This plate closes the underside of a small workboat's hull. Distances run forward from the aft face of the hull's stern plate, heights up from the keel.

- The stern plate stands on it at 0. Cross walls stand on it at 165, 403 and 567 mm.
- The side plates' inner faces are 321.6 mm apart. From 405 mm on, each curves inward at a radius of 641 mm.
- A horizontal shelf lies above, its underside at 60 mm. Its middle is largely open up to 655 mm, and closed from there on. The sloping bow plate starts from it at 723 mm, so the bottom must rise to meet the shelf just behind that point.
- All joints must be watertight.
- Water pressure: up to 110 mm of head when the boat is swamped. It may also touch ground.
- Fresh and brackish water.
- 10 a year.

The joints must be watertight and only ten are needed, so I choose weldable 5052-H32 sheet, laser-cut and rolled. No forming tool is needed if the plate curves in one direction only.

It lies flat for 415 mm, then rises at a radius of 800 mm and ends 716 mm forward, just under the shelf. The edge is cut square to the curve, so its upper corner stops 0.15 mm below the shelf for the weld.

The plate is 321.3 mm wide, which leaves 0.15 mm to each side plate. Forward it follows their curve and narrows to about 160 mm.

Thickness is 1.2 mm. The longest bay between cross walls is 238 mm. At 110 mm of water, 1.08 kPa, a strip across it sees 1.08e-3 x 238² / 8 = 7.6 N mm per mm, or 32 MPa. That is well inside the alloy's strength, also beside the welds.

The model, in CadQuery:

```python
"""Bottom. x runs forward, with the stern plate's aft face at x = 145; z runs up from the keel."""

import math
import cadquery as cq

HULL_HALF = 170
DECK_Z = 145
CHINE_Z = 60
SKIN, SEAM = 1.2, 0.15  # plating and root gap
STEP_X = 145
CHINE_STEP = 8
ENTRY_X, ENTRY_R = 550, 650  # where the sides turn in to the bow, and their radius
ROCKER_X, ROCKER_R = 560, 800  # where the bottom starts to rise, and its radius
ROCKER_END = math.degrees(math.acos((ROCKER_R - CHINE_Z + SEAM) / (ROCKER_R - SKIN)))


def half_breadth(x, inset):
    """Half the hull's width at x, measured to a line that lies inset inside the topsides."""
    return math.sqrt((ENTRY_R - inset) ** 2 - max(x - ENTRY_X, 0) ** 2) - ENTRY_R + HULL_HALF


def rocker(degrees, lift=0):
    """A point of the rising bottom, lift above its outer face."""
    radius, angle = ROCKER_R - lift, math.radians(degrees)
    return (ROCKER_X + radius * math.sin(angle), ROCKER_R - radius * math.cos(angle))


def plan(inset, aft, fore):
    """The hull seen from above, between two stations."""
    half, tip = half_breadth(0, inset), half_breadth(fore, inset)
    mid = (ENTRY_X + fore) / 2
    mid_half = half_breadth(mid, inset)
    return (
        cq.Workplane("XY")
        .moveTo(fore, tip)
        .threePointArc((mid, mid_half), (ENTRY_X, half))
        .lineTo(aft, half)
        .lineTo(aft, -half)
        .lineTo(ENTRY_X, -half)
        .threePointArc((mid, -mid_half), (fore, -tip))
        .close()
    )


BOTTOM_INSET = CHINE_STEP + SKIN + SEAM

outer, inner = rocker(ROCKER_END), rocker(ROCKER_END, SKIN)
part = (
    cq.Workplane("XZ")
    .moveTo(*inner)
    .threePointArc(rocker(ROCKER_END / 2, SKIN), (ROCKER_X, SKIN))
    .lineTo(STEP_X, SKIN)
    .lineTo(STEP_X, 0)
    .lineTo(ROCKER_X, 0)
    .threePointArc(rocker(ROCKER_END / 2), outer)
    .close()
    .extrude(HULL_HALF, both=True)
    .intersect(plan(BOTTOM_INSET, STEP_X - 1, outer[0] + 1).extrude(DECK_Z).translate((0, 0, -1)))
)

result = part
```
